We need the one-piece sleeve that clamps a pulley hub to a 34.99 to 35.00 mm shaft without play, 5,000 a year and cheap. The hub's bore is 55.25 mm at the mouth, narrows 1 in 16 on the diameter and is 31.75 mm long; three 1/4-20 UNC threads sit equally spaced on a 68.3 mm circle. Some hubs have clear holes there instead, and the same 47.6 mm fully threaded screws then come through from the far side, over 1.6 mm washers. Each screw pulls 9.6 kN and must later push a threaded hub off.

The shaft's 10 mm wide key stands 3 mm proud and shares peaks of 300 N m. Allow up to 2 mm of draw after the cones touch, with the hub's face still clear at the end. Guards leave 90 mm across; the parts run indoors but may be stored for months.

Taking up the play means the bore must shrink, so one 2 mm slit runs through flange and barrel. The keyway lies opposite, where the thinned wall bends as a hinge. Ductile iron stands that bending, and a sand casting with a cored bore saves most of the cutting from bar.

The cone is 55.55 mm under the flange. It touches the hub with 0.3 x 16 = 4.8 mm open, so 2 mm of draw still leaves 2.8 mm. The barrel is 32.1 mm long and its nose stays inside the hub.

Three plain 7.1 mm holes alternate with three tapped ones: plain for clamping into threaded hubs, tapped for pushing off and for screws from the far side. Those screws reach about 11 mm into the 14 mm flange. At 81 mm across, the flange leaves 2.8 mm outside each plain hole.

The keyway is 3.3 mm deep, so the key clears its roof by 0.3 mm. Cone and bore are turned in one chucking, and the slit is sawn last. Phosphate and oil are there against rust in store.

CAD program (build123d, mm):

```python
"""Bushing."""

from build123d import *

LENGTH = 46.1  # QD frame SD: the cone is made for that hub's seat, 31.75 long
FLANGE_D = 81
FLANGE_T = 14
SLIT_W = 2
EDGE = 0.4  # break on the turned edges
ROOT_R = 1  # fillet between flange and cone
CONE_D = 55.55  # QD standard size under the flange
TAPER = 1 / 16  # on the diameter
NOSE_D = CONE_D - TAPER * (LENGTH - FLANGE_T)
BORE_D = 35
KEYWAY_W = 10
KEYWAY_DEPTH = 3.3
KEYWAY_R = 0.4
KEYWAY_ROOF = BORE_D / 2 + KEYWAY_DEPTH
BOLT_CIRCLE = 68.3
SCREWS = 3
THREAD_D = 6.35
TAPPED_CSK = 6.6
PLAIN_D = 7.1  # normal clearance for 1/4 in: the holes shift as the slit closes
PLAIN_CSK = 7.8
CSK_ANGLE = 90
PLAIN_START = 30  # degrees from the keyway
TAPPED_START = PLAIN_START + 180 / SCREWS

with BuildPart() as bushing:
    # Flange, cone and bore
    root = (CONE_D / 2, FLANGE_T)
    with BuildSketch(Plane.XZ) as section:
        Polygon((BORE_D / 2, 0), (FLANGE_D / 2, 0), (FLANGE_D / 2, FLANGE_T), root,
                (NOSE_D / 2, LENGTH), (BORE_D / 2, LENGTH), align=None)
        chamfer(section.vertices().sort_by_distance(root)[1:], EDGE)
        fillet(section.vertices().sort_by_distance(root)[0], ROOT_R)
    revolve(axis=Axis.Z)

    # Plain and tapped holes
    flange_face = Rot(X=180)
    for start, d, mouth in ((PLAIN_START, PLAIN_D, PLAIN_CSK), (TAPPED_START, THREAD_D, TAPPED_CSK)):
        with PolarLocations(BOLT_CIRCLE / 2, SCREWS, start), Locations(flange_face):
            CounterSinkHole(d / 2, mouth / 2, FLANGE_T, CSK_ANGLE)

    # Keyway, and the slit opposite it
    with BuildSketch():
        RectangleRounded(KEYWAY_ROOF, KEYWAY_W, KEYWAY_R, align=(Align.MIN, Align.CENTER))
        Rectangle(FLANGE_D / 2, SLIT_W, align=(Align.MAX, Align.CENTER))
    extrude(amount=LENGTH, mode=Mode.SUBTRACT)

result = bushing.part
```
